- Trims the edge of a wheel opening in a robot's plastic body and catches spray from the tyre.
- Datum: the wheel's axis.
- Body side: flat around the opening, leaning 2.5° from upright. The opening is an arc of 160 mm radius that runs from 64.5° above straight ahead, over the top, to about 165°.
- Tyre: 300 mm diameter, 70 wide. Its inner edge lies 18 mm inside the body's face and its outer edge 52 mm outside. It turns with the wheel and must never touch.
- Loads: spray, small stones and a brush with a hedge.
- Sun, rain, -20 to 50 °C; painted to match the body.
- One on the left and one on the right of each robot, 200 a year.

A mould isn't worth having for 200 small trims, so this one is printed in ASA, which stands sunlight, and then painted.

It is a solid arc of 101°, just enough to cover the cut edge from end to end. Its inner face keeps the opening's 160 mm radius, so the tyre has 10 mm of air all round. It stands 22 mm out from the body, over about half of the tyre's width.

The section is 27 mm wide at the body and 12 mm at the lip. The wide flat foot gives the adhesive its area. It also lies on the printer's bed, and since the section only narrows upward, it needs no support. The outer slope ends in a 1.5 mm edge at the body, so little of a step shows.

Both ends are alike, so one shape fits left and right.

CAD program (OpenSCAD, mm):

```openscad
/*
Arch flare, lying on its foot as it is printed.

The origin is where the wheel's axis meets the body's face; z points out from the body, square to that face.
The arc's middle lies at 45 degrees from x here, and at 115 degrees from straight ahead on the robot.
*/

$fn = 360;

ARCH_R = 160;
FLARE_R = 187;
FLARE_LIP_R = 172;
FLARE_OUT = 22;
FLARE_SWEEP = 101;

FILLET_STEPS = 16;

function unit(v) = v / norm(v);

// The points of the arc that rounds corner p, between its neighbours a and b.
function corner(a, p, b, r) =
    r == 0 ? [p] :
    let (
        u = unit(a - p),
        v = unit(b - p),
        half = acos(u * v) / 2,
        centre = p + unit(u + v) * r / sin(half),
        from = p + u * r / tan(half) - centre,
        start = atan2(from[1], from[0]),
        turn = -sign(cross(u, v)) * (180 - 2 * half)
    )
    [for (i = [0 : FILLET_STEPS])
        let (t = start + turn * i / FILLET_STEPS)
        centre + r * [cos(t), sin(t)]];

// A polygon whose corners have the given radii.
module outline(points, radii) {
    n = len(points);
    polygon([
        for (i = [0 : n - 1])
            each corner(points[(i + n - 1) % n], points[i], points[(i + 1) % n], radii[i])
    ]);
}

module flare() {
    rotate([0, 0, 45 - FLARE_SWEEP / 2])
        rotate_extrude(angle = FLARE_SWEEP)
            outline(
                [[FLARE_LIP_R, FLARE_OUT], [ARCH_R, FLARE_OUT], [ARCH_R, 0], [FLARE_R, 0], [FLARE_R, 1.5]],
                [2, 1, 0, 0, 0]
            );
}

flare();
```
